Each leg of a drone plugs into a cast socket that passes through a window in the belly shell. The window has to be closed against spray, although nothing may fix the socket to the shell.

Take the window's centre on the shell's outer face as the datum. The window is 56 mm along the body and 49 mm across, with 10 mm corners, in a 2.2 mm wall. Its outboard side cuts into the shell's rounded lower edge, so the wall there lies 2.8 to 6.8 mm above the datum. The socket's barrel is round, 29.2 mm thick, and leans 21° across the body. Three millimetres above the datum its centre is 7.7 mm outboard. A lug, 34 mm from end to end and 9.4 mm thick, runs through the barrel along the body. The socket's flange begins 9 mm above the outer face.

There is no load but vibration. The seal slides up the 22 mm leg and onto the socket before both go on the aircraft. -20 to 50 °C, 2,400 a year.

Nothing may tie socket to shell, so the seal must give: a foam plug that is squeezed on both sides needs no fixing. It is flat, and cut by laser from sheet, without a tool of its own. The sheet is soft closed-cell EPDM foam: open cells would soak up the spray, and neoprene gives off hydrogen chloride under the laser.

The outside is 57 x 50 mm, 1 mm over the window each way. It is 6 mm thick, nearly three times the wall, which leaves about 3 mm below the flange. Fitted flush with the outer face, it meets the higher wall on the outboard side over 3.2 mm.

A leaning round barrel makes an oval in the sheet: 29.2 / cos 21° = 31.3 mm long. I cut the opening 28.2 wide and 30.2 long, so the foam is stretched by about 1 mm in each direction. A cross slot of 33.2 x 9 mm takes the lug in the same way. The opening sits 7.5 mm outboard of the middle, which leaves a strip of only 2.4 mm on that side. There the barrel passes the wall's lower edge with about 1 mm to spare, and squeezes the strip to that. It is the spot to watch when fitting.

The part in build123d (millimetres):

```python
"""Socket seal. It fills a window round the socket's barrel."""

import math
from build123d import *

INCH = 25.4
BELLY_H = 41
WINDOW, WINDOW_R, WINDOW_IN, SEAL_T = (56, 49), 10, 3, 6  # round each leg socket, shut by foam
PLATE_T, PLATE_GAP = 2.28, 47
LEG_D = 7 / 8 * INCH
SPLAY = 21
FOOT_WALL = 3


def tan(angle):
    return math.tan(math.radians(angle))


PLATE_Z = PLATE_GAP / 2 + PLATE_T
FOOT_PAD = LEG_D / 2 + FOOT_WALL + 2.5

barrel_y, barrel_d = WINDOW_IN + (BELLY_H - SEAL_T / 2 - PLATE_Z) * tan(SPLAY) - 0.2, LEG_D + 2 * FOOT_WALL
with BuildPart() as seal:
    with BuildSketch():
        RectangleRounded(WINDOW[0] + 1, WINDOW[1] + 1, WINDOW_R + 0.5)
        with Locations((0, barrel_y)):
            SlotCenterToCenter(2, barrel_d, rotation=90, mode=Mode.SUBTRACT)
            RectangleRounded(2 * FOOT_PAD, 9, 1.5, mode=Mode.SUBTRACT)
    extrude(amount=SEAL_T)

result = seal.part
```
